- **Job:** turn a gripper's spindle by 90° when a rack moves past it. Two spindles stand 52 mm apart, and a common carrier with a rack on each side runs between them.
- **Spindle end:** 7.97 mm in diameter and 16 mm long, above a 12 mm shoulder. A flat 3.5 mm from the axis runs from 0.5 to 6 mm above the shoulder. It faces along the rack's travel when the turn begins.
- **Rack:** 10 mm high, its lower edge 6 mm above the shoulder. Rack and tooth depth must fit in the 14 mm between the spindle's axis and the carrier's side, with enough metal left to screw the rack on.
- **Drive:** 20 mm of stroke at most, with some left over to set the end; up to 60 N on each rack.
- **Accuracy:** fingertips 52 mm from the axis may have no more than 1 mm of play.
- **Quantity:** 400 a year.

A quarter turn takes π/2 times the pitch radius, so 20 mm of stroke allows 12.7 mm at most. I take 9 mm: module 1 with 18 teeth. That uses 14.1 mm and leaves 5 mm from pitch line to carrier, so 3.75 mm of rack remains under the tooth roots. Eighteen teeth is also just enough to avoid undercut at a 20° pressure angle.

C45 is turned, reamed to 8 mm and hobbed. The load is light: 60 / (10 × 1 × 0.31) = 19 MPa at the tooth root. The hub is 15 mm across, below the 15.5 mm root circle, so the hob runs out freely over it.

The hub is 6 mm high and takes an M3 set screw at half height, which bears on the spindle's flat. Its hole must lie square to a tooth, so that a tooth points straight into a gap of the rack when the turn begins; drilled at random, it could leave a gripper up to 10° askew. Backlash of 0.1 mm at the pitch line, half from thinner pinion teeth and half from wider gaps in the rack, becomes 0.1 × 52 / 9 = 0.6 mm at the fingertips.

The part in FreeCAD (millimetres):

```python
"""Pinion."""

import math
import FreeCAD as App
import Part
from FreeCAD import Vector

BACK = Vector(0, -1, 0)
SPINDLE_END = 8
MODULE = 1
TEETH = 18
BACKLASH = 0.1
GEAR_W = 10
PINION_HUB = (15, 6)
PITCH_R = MODULE * TEETH / 2
PINION_PROFILE = [(PINION_HUB[0] / 2 - 0.3, 0), (PINION_HUB[0] / 2, 0.3), (PINION_HUB[0] / 2, PINION_HUB[1])]
PINION_INSIDE = [
    (SPINDLE_END / 2 + 0.3, 0),
    (SPINDLE_END / 2, 0.3),
    (SPINDLE_END / 2, PINION_HUB[1] + GEAR_W - 0.3),
    (SPINDLE_END / 2 + 0.3, PINION_HUB[1] + GEAR_W),
]


def turned(profile):
    """A solid of revolution about Z from (radius, z) points."""
    corners = [(0, profile[0][1]), *profile, (0, profile[-1][1]), (0, profile[0][1])]
    wire = Part.makePolygon([Vector(r, 0, z) for r, z in corners])
    return Part.Face(wire).revolve(Vector(0, 0, 0), Vector(0, 0, 1), 360)


def involute_teeth():
    """The pinion's outline, 20 degrees pressure angle, with a tooth on +x."""
    base, root, tip = PITCH_R * math.cos(math.radians(20)), PITCH_R - 1.25 * MODULE, PITCH_R + MODULE

    def involute(r):
        return math.tan(math.acos(base / r)) - math.acos(base / r)

    def polar(r, a):
        return Vector(r * math.cos(a), r * math.sin(a), 0)

    def flank(r, centre, side):
        a = centre + side * ((math.pi * MODULE / 2 - BACKLASH / 2) / (2 * PITCH_R) + involute(PITCH_R) - involute(max(r, base)))
        return polar(r, a)

    def spline(points):
        curve = Part.BSplineCurve()
        curve.interpolate(points)
        return curve

    radii, step = [base + (tip - base) * k / 4 for k in range(5)], 2 * math.pi / TEETH
    curves = []
    for centre in (k * step for k in range(TEETH)):
        curves += [
            Part.LineSegment(flank(root, centre, -1), flank(base, centre, -1)),
            spline([flank(r, centre, -1) for r in radii]),
            Part.Arc(flank(tip, centre, -1), polar(tip, centre), flank(tip, centre, 1)),
            spline([flank(r, centre, 1) for r in reversed(radii)]),
            Part.LineSegment(flank(base, centre, 1), flank(root, centre, 1)),
            Part.Arc(flank(root, centre, 1), polar(root, centre + step / 2), flank(root, centre + step, -1)),
        ]
    return Part.Face(Part.Wire([c.toShape() for c in curves]))


def make_pinion():
    gear = involute_teeth().extrude(Vector(0, 0, GEAR_W))
    gear.translate(Vector(0, 0, PINION_HUB[1]))
    part = turned(PINION_PROFILE).fuse(gear).removeSplitter()
    part = part.cut(turned(PINION_INSIDE))
    return part.cut(Part.makeCylinder(3 / 2, PINION_HUB[0], Vector(0, 0, PINION_HUB[1] / 2), BACK))


result = make_pinion()
Part.show(result)
```
